The camera of a small drone hangs between two side supports; this is the left one. It must cushion the camera, hold its tilt at any angle set by hand and anchor the canopy's front. Datum: aircraft centre plane, top of the lower deck; x left, y aft, z up, in mm.

- The camera's side is at x = 10.5. It has M2 threads at (y −45.2, z 18.2), the tilt axis, and 7 mm below. Tilt runs from level to 35° nose up, with stops. Screws are M2 × 5 with 3.8 mm heads, turned from outside.
- A round post, 3.5 across and 12 tall, stands on the deck at (13.3, −35). The part slides down over it.
- The deck ends at y = −40. The upper deck covers z 12 to 13.5 behind y = −37.5.
- The canopy comes down from above. Its wall spans x 14.6 to 15.8, with a window 2.8 long and 2.5 high at (y −38.9, z 22).
- A propeller guard starts at x = 18.2; its lip tops out at z 17.

The camera weighs 9 g and sees 15 g shocks. 3,000 a year.

Friction, cushioning and a snap all want a soft material, so this is moulded TPU. The plate is 3.3 mm thick and swells by another 1.8 mm outside, still 2.6 mm short of the guard.

The pivot screw's head sits in a recess that leaves 2.6 mm of TPU to squeeze; that friction holds the tilt. The lower screw runs in a 35° arc of 7 mm radius. Its recess is 0.15 mm deeper: set no deeper than the pivot screw, its head clamps nothing, and the arc's ends act as stops.

A sleeve surrounds the post. Its bore tapers from 3.5 mm at the top to 3.26 mm at the bottom, so it grips, and the taper helps the core out. For the canopy there is a 2.4 mm square peg reaching x = 16, with a ramp on its upper outer corner so the wall rides over it. A dish 1.2 mm deep in the inner face leaves a rim and a pad round the screws. The sloping top edge carries 16 shallow ribs.

The model, in CadQuery:

```python
"""Left cheek."""

import math
import cadquery as cq

M2_CLEAR = 2.2
M2_HEAD = 3.8
STANDOFF_D = 3.5
STANDOFF_L = 12
FRONT_POST = (13.3, -35)
DRAFT = 1
CHEEK_IN, CHEEK_T, CHEEK_CROWN, SLEEVE_R = 10.5, 3.3, 1.8, 2.8
CHEEK_NOSE = [(-40.2, -3), (-58, -3), (-63.4, 9.5), (-61.6, 22.4), (-56.6, 24.4)]
CHEEK_PEAK, CHEEK_BACK, TAB_TOP = (-42.4, 29), -37.6, 25
CHEEK_SWELL = [(-42.5, -2.8), (-57.8, -2.8), (-63.1, 9.5), (-61.4, 22.1), (-56.4, 23.9), (-42.5, 28.4)]
CHEEK_FLANK = [(-42.6, 0), (-55.5, 0), (-60, 10), (-58.6, 19), (-52, 21.4), (-42.6, 24)]
CHEEK_POCKET = [(-43, 0), (-56, 0), (-60.5, 10), (-59.2, 20), (-56, 21.8), (-43, 26),
                (-43, 22.5), (-47, 21.5), (-52.5, 14), (-51.5, 9), (-47, 7.5), (-43, 7.5)]  # a dish between the rim and the camera screws' pad
POCKET_DEEP, POCKET_R, POCKET_END_R = 1.2, 3, 1.2
CHEEK_CORNER, CHEEK_RIBS, RIB_DEEP = 5.5, 16, 0.25
PIVOT, STOP_R, TILT = (-45.2, 18.2), 7, 35  # a key reaches the pivot screws over the guards' lips
SCREW_SEAT, STOP_PLAY = 2.6, 0.15  # what the pivot screws squeeze; the lower screws run free in their arcs
PEG = 2.4
PEG_AT = (-38.9, 22)
PEG_TIP = 16
PEG_RAMP = (1, 2)  # its lead-in, across and down


def standing(at=0):
    """Workplane across x: its x is the aircraft's y, its y the height."""
    return cq.Workplane("YZ", origin=(at, 0, 0))


def corners_near(outline, places, within=0.01):
    return [v for v in outline.Vertices() if any(math.hypot(v.Y - y, v.Z - z) < within for y, z in places)]


def standing_outline(at, points, corners, radius):
    """Closed outline across x, with the given corners rounded."""
    outline = cq.Wire.makePolygon([cq.Vector(at, y, z) for y, z in points], close=True)
    return outline.fillet2D(radius, corners_near(outline, corners))


def drafted(outline, amount, taper):
    """Solid from an outline across x, drawn in by the taper as it rises along x."""
    top = outline.offset2D(-amount * math.tan(math.radians(taper)), "intersection")[0]
    return cq.Workplane(obj=cq.Solid.makeLoft([outline, top.translate(cq.Vector(amount, 0, 0))]))


def stop_slot(at, width):
    """Draws the arc that the camera's lower screw runs in."""
    def spot(radius, angle):
        angle = math.radians(angle)
        return (PIVOT[0] + radius * math.cos(angle), PIVOT[1] + radius * math.sin(angle))

    inner, outer = STOP_R - width / 2, STOP_R + width / 2
    start, middle, end = -90, -90 - TILT / 2, -90 - TILT
    return (
        standing(at)
        .moveTo(*spot(outer, start))
        .threePointArc(spot(outer, middle), spot(outer, end))
        .tangentArcPoint(spot(inner, end), relative=False)
        .threePointArc(spot(inner, middle), spot(inner, start))
        .tangentArcPoint(spot(outer, start), relative=False)
        .close()
    )


def cheek_bore():
    """The sleeve's bore, up to 0.24 under the standoff so that it grips."""
    return cq.Workplane(obj=cq.Solid.makeCone(
        STANDOFF_D / 2 - 0.12, STANDOFF_D / 2, STANDOFF_L, pnt=cq.Vector(*FRONT_POST, 0)))


def cheek_pocket():
    ends = [corner for corner in CHEEK_POCKET if corner[0] == CHEEK_POCKET[0][0]]
    outline = standing_outline(CHEEK_IN, CHEEK_POCKET, [corner for corner in CHEEK_POCKET if corner not in ends], POCKET_R)
    outline = outline.fillet2D(POCKET_END_R, corners_near(outline, ends))
    return drafted(outline, POCKET_DEEP, 20)


def cheek_sleeve():
    face = CHEEK_IN + CHEEK_T
    top = cq.Vector(FRONT_POST[0], FRONT_POST[1] + SLEEVE_R, 0)
    foot = cq.Vector(face, CHEEK_BACK - 2, 0)
    web = foot - top
    meet = top + web * (-2 * SLEEVE_R * web.y / web.dot(web))  # where the web runs into the round
    sleeve = (
        cq.Workplane("XY")
        .moveTo(CHEEK_IN, foot.y)
        .lineTo(foot.x, foot.y)
        .lineTo(meet.x, meet.y)
        .threePointArc((FRONT_POST[0] + SLEEVE_R, FRONT_POST[1]), (top.x, top.y))
        .lineTo(CHEEK_IN, top.y + 0.1)
        .close()
        .extrude(STANDOFF_L)
    )
    envelope = standing(CHEEK_IN).center(FRONT_POST[1], STANDOFF_L / 2).rect(20, STANDOFF_L).val()
    return sleeve.intersect(drafted(envelope, 10, DRAFT * 0.6))


def make_left_cheek():
    start, peak = cq.Vector(*CHEEK_NOSE[-1], 0), cq.Vector(*CHEEK_PEAK, 0)
    step = (peak - start) * (1 / CHEEK_RIBS)
    inward = cq.Vector(step.y, -step.x, 0).normalized() * RIB_DEEP
    ribs = [(start + step * (k + part) + inward * deep).toTuple()[:2]
            for k in range(CHEEK_RIBS) for part, deep in ((0.4, 0), (0.7, 1), (1, 0))]
    back = [(CHEEK_PEAK[0], TAB_TOP), (CHEEK_BACK, TAB_TOP), (CHEEK_BACK, 0), (CHEEK_NOSE[0][0], 0)]
    face = CHEEK_IN + CHEEK_T

    outline = standing_outline(CHEEK_IN, [*CHEEK_NOSE, *ribs, *back], CHEEK_NOSE[1:4], CHEEK_CORNER)
    cheek = drafted(outline, CHEEK_T, DRAFT * 0.6)
    levels = [standing_outline(at, points, points[1:4], CHEEK_CORNER)
              for at, points in ((face, CHEEK_SWELL), (face + CHEEK_CROWN, CHEEK_FLANK))]
    cheek = cheek.union(cq.Workplane(obj=cq.Solid.makeLoft(levels, True)))
    cheek = cheek.union(cheek_sleeve())

    peg = standing(face - 0.5).center(*PEG_AT).rect(PEG, PEG).val()
    cheek = cheek.union(drafted(peg, PEG_TIP - face + 0.5, DRAFT))
    ramp = (
        cq.Workplane("XZ", origin=(PEG_TIP, PEG_AT[0], PEG_AT[1] + PEG / 2))
        .polyline([(-PEG_RAMP[0], 0), (0, -PEG_RAMP[1]), (1, -PEG_RAMP[1]), (1, 0)])
        .close()
        .extrude(PEG, both=True)
    )
    cheek = cheek.cut(ramp).cut(cheek_bore()).cut(cheek_pocket())

    cheek = cheek.cut(standing(CHEEK_IN).center(*PIVOT).circle(M2_CLEAR / 2).extrude(SCREW_SEAT))
    cheek = cheek.cut(stop_slot(CHEEK_IN, M2_CLEAR).extrude(SCREW_SEAT))

    head_r, head_deep = M2_HEAD / 2 + 0.15, CHEEK_T + CHEEK_CROWN
    pivot_head = cq.Solid.makeCone(
        head_r, head_r + head_deep * math.tan(math.radians(DRAFT)), head_deep,
        pnt=cq.Vector(CHEEK_IN + SCREW_SEAT, *PIVOT), dir=cq.Vector(1, 0, 0))
    stop_head = stop_slot(CHEEK_IN + SCREW_SEAT - STOP_PLAY, M2_HEAD + 0.3).val()
    return cheek.cut(cq.Workplane(obj=pivot_head)).cut(drafted(stop_head, head_deep, -DRAFT))


result = make_left_cheek()
```
